Design the plate that holds a hydraulic cylinder's base pin in a bale grabber's frame. Two are used, 66 mm apart, above and below the cylinder's eye.

Datum: the back plate's front face, midway between two uprights.
- The pin, 29.7 mm thick for 30 mm bores, is 76 mm ahead and 185 mm to one side.
- The uprights' inner faces are at ±230 mm. They are 12 mm thick and reach 32 mm ahead.
- The cylinder runs from the pin toward the other side and pushes back on it with 58.5 kN. From 34 mm off the pin, its barrel and 25 mm wide ports fill the height where these plates lie. It swivels up to 3° toward the back plate.
- At the other end, the arm's lever must be stopped 242 mm from the middle. Its flat covers 54 to 84 mm ahead and brings 19 kN to each plate.
- 1,200 a year.

One plate can do both jobs: hold the pin at one end and stop the lever at the other. It is 15 mm S355, laser cut, with the pin hole cut small and drilled to 30 mm. Half the push on the pin is 29 kN, or 65 MPa on 30 × 15 mm.

The long back edge is welded to the back plate, and both ends to the uprights. Round the pin the plate reaches 112 mm ahead. Toward the cylinder it stops 29 mm from the pin's centre, 5 mm short of the barrel. From there a narrower strip runs on, its front edge falling back at 3°, as the barrel swivels.

At the far end a horn, 40 mm long, passes in front of the upright and meets the lever. The lever's flat bears on its outer 16 mm, so the 19 kN acts about 30 mm from the root. On the 28 mm that is solid plate this gives about 290 MPa, before the 20 mm corner radius and the upright's seam help.

The model, in FreeCAD:

```python
"""Far anchor plate. x = 0 is the back plate's rear face, 6 mm behind the brief's datum; z = 0 is the middle of the plate's thickness."""

from math import cos, radians, sin
import FreeCAD as App
import Part
from FreeCAD import Vector

BACK_T = 6
PIVOT_X, PIVOT_Y = 223, 343
PIN_D = 30
TOE = 3.5  # the arm's splay when shut
SWING = 55  # from shut to open
LEVER_PIN = (-135, 100)
STROKE = 200
CLOSED = 420
RAM_LEAN = {-1: 3, 1: 0}  # degrees that the grabber's two cylinders lean with the arms shut; this plate holds cylinder 1
ANCHOR_T, ANCHOR_TOE, ANCHOR_R, ANCHOR_CLEAR = 15, 29, 36, 22
UPRIGHT_W, UPRIGHT_T = 32, 12  # the plate's ends are welded to the uprights
STOP_AT, HORN_L, HORN_X = 38, 40, 76  # the lever's flat from its pin, and the horn that it meets


def arm_point(x, y, angle=TOE):
    """A point of the far arm, in the frame."""
    a = radians(angle)
    return PIVOT_X + x * cos(a) - y * sin(a), PIVOT_Y + x * sin(a) + y * cos(a)


def ram_base(side):
    """A cylinder's base pin: how far ahead, and how far past the frame's middle. The arms are shut at full stroke."""
    a = radians(RAM_LEAN[side])
    return RAM_X + (CLOSED + STROKE) * sin(a), (CLOSED + STROKE) * cos(a) - ROD_Y


RAM_X, ROD_Y = arm_point(*LEVER_PIN)
OPEN_PIN = arm_point(*LEVER_PIN, TOE + SWING)
STOP_Y = OPEN_PIN[1] - STOP_AT
UPRIGHT_Y = STOP_Y - UPRIGHT_T  # its inner face
side = 1

# Holds a cylinder's base pin and spans from upright to upright. The horn at its end stops the lever when the arm is open.
x, y = ram_base(side)
rib, nose, toe, horn = BACK_T + UPRIGHT_W, x + ANCHOR_R, y - ANCHOR_TOE, HORN_L - STOP_Y
outline = [
    (BACK_T, UPRIGHT_Y), (BACK_T, -UPRIGHT_Y), (rib, -UPRIGHT_Y), (rib, -STOP_Y), (HORN_X, -STOP_Y), (HORN_X, horn), (rib + 3, horn),
    (x - ANCHOR_CLEAR, toe), (nose, toe), (nose, UPRIGHT_Y),
]
points = [Vector(px, py, -ANCHOR_T / 2) for px, py in outline]
plate = Part.Face(Part.makePolygon(points + points[:1])).extrude(Vector(0, 0, ANCHOR_T))
plate = plate.cut(Part.makeCylinder(PIN_D / 2, ANCHOR_T, Vector(x, y, -ANCHOR_T / 2)))

for radius, corners in (
    (25, [(nose, toe), (nose, UPRIGHT_Y)]),
    (20, [(rib + 3, horn)]),
    (11, [(x - ANCHOR_CLEAR, toe)]),
):
    middles = [Vector(cx, cy, 0) for cx, cy in corners]
    edges = [e for e in plate.Edges if any(e.CenterOfMass.distanceToPoint(m) < 0.001 for m in middles)]
    plate = plate.makeFillet(radius, edges)

result = plate
Part.show(result)
```
